The inner arm of a seam welder is bolted to its column through a thick root plate. The plate must shift on its four studs while the arm is levelled, then be held fast. This part lies between each nut and the plate.

Requirements:
- The stud is M20; its nut measures 30 mm across flats.
- The plate's hole is round, 40 mm in diameter. The stud may stand up to 10 mm off its middle, in any position of the adjustment.
- Each upper stud pulls about 27 kN at full clamping force.
- The arm's sleeve begins 50 mm from the hole's middle. An M12 adjusting screw stands out of the plate, its axis as near as 58 mm to that middle.
- Oily workshop air; loosened only for levelling.
- 160 a year.

A standard M20 washer is 37 mm across and would drop into the 40 mm hole, so this one is made.

With the stud 10 mm off centre, the hole's far edge lies 30 mm from the stud's axis. A 70 mm disc reaches 35 mm and still bears there by about 4.5 mm once the play in its 21 mm bore is used up. It also stays clear of the sleeve, at worst 40 mm from the stud's axis, and of the screw, at worst 42 mm.

The disc must bridge the hole without dishing, and it bears the nut's tightening as well as the pull. To hold the plate fast, the nut must press harder than the stud's 27 kN. Tightened to 160 N·m, it presses with about 160 / (0.2 × 0.020) = 40,000 N; with the whole pull added, the disc bears 67 kN at most. Taken as a ring loaded at 13 mm radius and carried at 27.5 mm, it bends with 67,000 × 14.5 / 2π = 154,600 N·mm. Its section, 24.5 × 15 mm, has a modulus of 919 mm³, so the stress is 168 MPa. One-sided seating raises that, and S355, which yields at 355 MPa, leaves room for it. The nuts are tightened with a torque wrench, since a much harder pull could dish the disc.

The shape is flat, so it is laser-cut from 15 mm plate and blackened.

The part in CadQuery (millimetres):

```python
"""Root washer."""

import cadquery as cq

WASHER = {10: (10.5, 20, 2), 20: (21, 37, 3)}
ROOT_WASHER = (70, 15)

diameter, thickness = ROOT_WASHER

result = (
    cq.Workplane("XY")
    .circle(diameter / 2)
    .circle(WASHER[20][0] / 2)
    .extrude(thickness)
)
```
